A robot's forearm comes in two lengths of housing, and this is the rear one, 231 mm from face to face. It turns with the forearm. Datum: the forearm's axis; spots are (across, up).

- **Rear face:** a reducer's output flange, 142 mm across, with a 116 mm pilot 4 mm high and twelve M6 screws on a 132 mm circle that reach 11 mm in.
- **Front face:** the next housing, about 130 mm wide, from 35 below to 77 above the axis. It has M8 threads at (±32, -8) and (±27, 37), and 6 mm dowels at (±48, 18) that stand out 8 mm.
- **Inside:** a 28 mm cable pipe with four leads round it, which need a 42 mm way.
- **Outside:** hoses slide over it.
- **Right side:** a stick-on zero mark, 10 mm long, 24 high and 1 thick, needs a flat. Its middle is level with the axis, 7.5 mm ahead of the rear face.
- **Load:** 550 N m of bending at the rear and 330 at the front, in any direction.

Weight counts, since it hangs far out. Yearly: 300.

The section changes from a 154 mm round to a lower, flatter shape, and it must be hollow and light. That is a cored casting: A356 in sand, round one core held at both ends.

The wall is 7 mm. At the slimmest place the section modulus is about 86 cm³, so 550 N m gives some 6 MPa. Sound casting sets the wall, not strength.

Bolt heads outside would catch the hoses. The front flange, 20 mm thick, is therefore bolted from inside, with a long driver through the open rear end. The worst bending puts at most 330 / (2 × 0.045) = 3.7 kN on a bolt, well under an M8's preload.

One dowel sits in a round hole and the other in a slot with 0.5 mm each way. The pair fixes the angle without fighting over its spacing. At the rear, a 116 mm seat centres the reducer, and the M6 threads are 14 mm deep.

The model, in FreeCAD:

```python
"""Forearm neck. X runs forward along the forearm's axis, Y to the left and Z up; the origin lies on the axis, 410 mm ahead of the front face."""

import math
import FreeCAD as App
import Part
from FreeCAD import Vector

FOREARM = 1000
DRAFT, STOCK = 2, 3  # on castings
PITCH = {3: 0.5, 4: 0.7, 5: 0.8, 6: 1, 8: 1.25, 10: 1.5, 12: 1.75, 16: 2}
TAP_DRILL = {3: 2.5, 4: 3.3, 5: 4.2, 6: 5, 8: 6.8, 10: 8.5, 12: 10.2, 16: 14}
CLEAR = {3: 3.4, 4: 4.5, 5: 5.5, 6: 6.6, 8: 9, 10: 11, 12: 13.5, 16: 18}
DRILL_POINT = 140
LEAD_IN = 0.5
J4_REDUCER = {"pilot": 116, "circle": 132, "bolts": 12}
NOSE_X = 357
J4_FACE = 363
NECK_BACK, FORK_BACK = NOSE_X + 2 - FOREARM, -410
NECK = [
    (NECK_BACK - STOCK, -77, 77, -77, 77, 2),
    (-605, -70, 74, -73, 73, 2.1),
    (-555, -54, 73, -66, 66, 2.7),
    (-480, -40, 74, -62, 62, 3.4),
    (FORK_BACK + STOCK, -35, 77, -66, 66, 3.8),
]
FOREARM_WALL = 7
NECK_SCREWS, NECK_PINS = [(-32, -8), (32, -8), (27, 37), (-27, 37)], [(-48, 18), (48, 18)]
CABLE_WAY = 42


def point(axis, spot, level):
    u, v = spot[:2]
    return Vector(*{"X": (level, u, v), "Y": (u, level, v), "Z": (u, v, level)}[axis])


def way(axis):
    return point(axis, (0, 0), 1)


def polar(r, angle, about=(0, 0)):
    return about[0] + r * math.cos(math.radians(angle)), about[1] + r * math.sin(math.radians(angle))


def circle_of(d, count):
    """A bolt circle; it straddles the axes."""
    return [polar(d / 2, 180 / count + k * 360 / count) for k in range(count)]


def around(centre, spots):
    return [(centre[0] + u, centre[1] + v, *rest) for u, v, *rest in spots]


def oblong(u0, u1, v0, v1, r):
    """The corner circles of a rounded rectangle."""
    return [(u0 + r, v0 + r, r), (u1 - r, v0 + r, r), (u1 - r, v1 - r, r), (u0 + r, v1 - r, r)]


def tangents(circles):
    """For a band stretched counter-clockwise round circles (u, v, r): the angle at which it leaves each for the next."""
    return [math.degrees(math.atan2(b[1] - a[1], b[0] - a[0]) - math.acos((a[2] - b[2]) / math.dist(a[:2], b[:2])))
            for a, b in zip(circles, circles[1:] + circles[:1])]


def outline(axis, circles, level):
    """The face inside that band."""
    leaves, edges = tangents(circles), []

    def on(circle, angle):
        return point(axis, polar(circle[2], angle, circle), level)

    for k, circle in enumerate(circles):
        come, go = leaves[k - 1], leaves[k]
        edges.append(Part.Arc(on(circle, come), on(circle, come + (go - come) % 360 / 2), on(circle, go)).toShape())
        edges.append(Part.LineSegment(on(circle, go), on(circles[(k + 1) % len(circles)], go)).toShape())
    return Part.Face(Part.Wire(edges))


def prism(axis, circles, start, end):
    """A rounded prism from start to end."""
    return outline(axis, circles, start).extrude(way(axis) * (end - start))


def rod(axis, spot, d, start, end):
    return Part.makeCylinder(d / 2, end - start, point(axis, spot, start), way(axis))


def polygon(points):
    return Part.Face(Part.makePolygon(points + points[:1]))


def slab(axis, corners, start, end):
    return polygon([point(axis, corner, start) for corner in corners]).extrude(way(axis) * (end - start))


def turned(axis, profile, spot=(0, 0)):
    """A body of revolution from a closed profile of (radius, level)."""
    face = polygon([point(axis, (spot[0], spot[1] + r), level) for r, level in profile])
    return face.revolve(point(axis, spot, 0), way(axis), 360)


def spline(points, first, last):
    """A cubic spline through the points, at parameters 0, 1, 2..., with the given derivatives at its ends."""
    n = len(points) - 1
    factors, sums = [0], [first]
    for k in range(1, n):
        factor = 1 / (4 - factors[-1])
        sums.append(((points[k + 1] - points[k - 1]) * 3 - sums[-1]) * factor)
        factors.append(factor)
    slopes = [last]
    for k in range(n - 1, -1, -1):
        slopes = [sums[k] - slopes[0] * factors[k]] + slopes
    after = [p + m * (1 / 3) for p, m in zip(points, slopes)]
    before = [p - m * (1 / 3) for p, m in zip(points, slopes)]
    poles = [points[0], after[0], *(after[k] * 2 - before[k + 1] for k in range(1, n)), before[n], points[n]]
    curve = Part.BSplineCurve()
    curve.buildFromPolesMultsKnots(poles, [4] + [1] * (n - 1) + [4], [float(k) for k in range(n + 1)], False, 3)
    return curve.toShape()


def section(x, y0, y1, z0, z1, n):
    """The outline across X at x: y0 to y1 wide at the parting z = 0, z0 to z1 high. n: 2 is an ellipse, 6 nearly square. Both halves lean in by the draft."""
    y, half, edges = (y0 + y1) / 2, (y1 - y0) / 2, []
    for high in (z1, z0):
        lean = min(math.tan(math.radians(DRAFT)) * abs(high) * min(n - 2, 1), 0.6 * half)
        turns = [k * math.pi / 400 for k in range(401)]
        rise = [abs(math.sin(t)) ** (2 / n) if 0 < k < 400 else 0 for k, t in enumerate(turns)]
        fine = [Vector(x, y + (half - lean * r) * math.copysign(abs(math.cos(t)) ** (2 / n), math.cos(t)), high * r)
                for t, r in zip(turns, rise)]
        run = [0]
        for a, b in zip(fine, fine[1:]):
            run.append(run[-1] + (b - a).Length)
        points = [fine[0]]
        for k in range(1, 16):
            s = run[-1] * k / 16
            i = sum(r <= s for r in run) - 1
            points.append(fine[i] + (fine[i + 1] - fine[i]) * ((s - run[i]) / (run[i + 1] - run[i])))
        points.append(fine[-1])
        ways = [Vector(0, -lean, sign * high).normalize() * (run[-1] / 16) for sign in (1, -1)]
        edges.append(spline(points, *ways))
    return Part.Wire(edges)


def even(rows, count):
    """Rows at even steps, on curves that pass through the given ones and never overshoot them."""
    steps = [math.hypot(b[0] - a[0], max(abs(v - u) for u, v in zip(a[1:5], b[1:5]))) for a, b in zip(rows, rows[1:])]
    rates = [[(v - u) / h for u, v in zip(a, b)] for a, b, h in zip(rows, rows[1:], steps)]
    slopes = [rates[0], *([2 * p * q / (p + q) if p * q > 0 else 0 for p, q in zip(a, b)] for a, b in zip(rates, rates[1:])), rates[-1]]
    out = []
    for i in range(count):
        s, k = i * sum(steps) / (count - 1), 0
        while k < len(steps) - 1 and s > steps[k]:
            s, k = s - steps[k], k + 1
        t, h = s / steps[k], steps[k]
        out.append([(1 + 2 * t) * (1 - t) ** 2 * a + t * (1 - t) ** 2 * h * p + t * t * (3 - 2 * t) * b + t * t * (t - 1) * h * q
                    for a, b, p, q in zip(rows[k], rows[k + 1], slopes[k], slopes[k + 1])])
    return out


def inside(rows, wall, start, end, count=9):
    """Rows of the room within a wall, between two stations."""
    fine = even(rows, 200)
    picked = [min(range(1, 199), key=lambda k: abs(fine[k][0] - start - (end - start) * i / (count - 1))) for i in range(count)]

    def slope(k, i):
        return (fine[k + 1][i] - fine[k - 1][i]) / (fine[k + 1][0] - fine[k - 1][0])

    return [(fine[k][0], *(fine[k][i] + wall * math.hypot(1, slope(k, i)) * (1 if i % 2 else -1) for i in range(1, 5)), fine[k][5])
            for k in picked]


def skin(rows, at, count=14):
    """A smooth, drafted solid along X through the rows."""
    return Part.makeLoft([section(*row).transformed(at.toMatrix()) for row in even(rows, count)], True, False, False, 8)


SIDEWAYS = App.Placement(Vector(0, 0, 0), App.Rotation(Vector(1, 0, 0), 90))  # rows run along X and part on y = 0


def solids(kind, axis, spots, size, top, bottom):
    """A machined feature, cut along an axis from top to bottom. Kinds: face (two corners), pocket (corner circles), seat (a bore
    that fits), sink (flat-bottomed), drill, ream, tap (blind)."""
    if kind == "face":
        (u0, v0), (u1, v1) = spots
        return [slab(axis, [(u0, v0), (u1, v0), (u1, v1), (u0, v1)], top, bottom)]
    if kind == "pocket":
        return [prism(axis, spots, top, bottom)]
    out = math.copysign(1, top - bottom)
    r = size / 2
    profile = [(0, top), (r, top), (r, bottom), (0, bottom)]
    if kind in ("tap", "ream", "drill"):
        core = {"tap": TAP_DRILL.get(size), "ream": size - 0.3}.get(kind, size) / 2
        drilled_to = bottom - out * {"tap": 3 * PITCH.get(size, 0), "ream": 2}.get(kind, 0)
        tip = (0, drilled_to - out * core / math.tan(math.radians(DRILL_POINT / 2)))
        profile[3:] = [tip] if kind == "drill" else [(core, bottom), (core, drilled_to), tip]
    if kind == "seat":
        profile[1:2] = [(r + LEAD_IN, top), (r, top - out * LEAD_IN)]
    return [turned(axis, profile, spot) for spot in spots]


def machine(part, cuts):
    """Takes the cuts out of the part."""
    for name, *cut in cuts:
        part = part.cut(solids(*cut))
    return part


def case_holes(reducer):
    return circle_of(reducer["circle"], reducer["bolts"])


ORIGIN = [(0, 0)]
NECK_FLANGE = FORK_BACK - 20
NECK_CUTS = [
    ("rear face", "face", "X", [(-90, -90), (90, 90)], 0, NECK_BACK - 10, NECK_BACK),
    ("reducer seat", "seat", "X", ORIGIN, J4_REDUCER["pilot"], NECK_BACK, J4_FACE + 1 - FOREARM),
    ("reducer bolts", "tap", "X", case_holes(J4_REDUCER), 6, NECK_BACK, NECK_BACK + 14),
    ("bolt seats", "sink", "X", NECK_SCREWS, 18, NECK_FLANGE - 6, NECK_FLANGE),
    ("front face", "face", "X", [(-90, -60), (90, 90)], 0, FORK_BACK + 10, FORK_BACK),
    ("fork bolts", "drill", "X", NECK_SCREWS, CLEAR[8], FORK_BACK, NECK_FLANGE - 1),
    ("fork pin", "ream", "X", NECK_PINS[:1], 6.02, FORK_BACK, FORK_BACK - 10),
    ("slot for the other pin", "pocket", "X", around(NECK_PINS[1], [(-0.5, 0, 3.02), (0.5, 0, 3.02)]), 0, FORK_BACK, FORK_BACK - 9),
    ("zero mark", "pocket", "Y", oblong(NECK_BACK + 1, NECK_BACK + 14, -14, 14, 3), 0, -80, -74),
]


def neck_outside():
    return skin(NECK, SIDEWAYS)


def neck_room():  # the way for the torch cable and the wrist motors' leads
    room = skin(inside(NECK, FOREARM_WALL, NECK_BACK + 22, NECK_FLANGE - 2), SIDEWAYS, 10)
    room = room.fuse(rod("X", (0, 0), J4_REDUCER["pilot"] - 4, NECK_BACK - 40, NECK_BACK + 30))
    room = room.fuse(rod("X", (0, 0), CABLE_WAY, NECK_FLANGE - 10, FORK_BACK + 35))
    return room.removeSplitter()


neck = neck_outside().cut(neck_room())
neck = machine(neck, NECK_CUTS)

result = neck
Part.show(result)
```
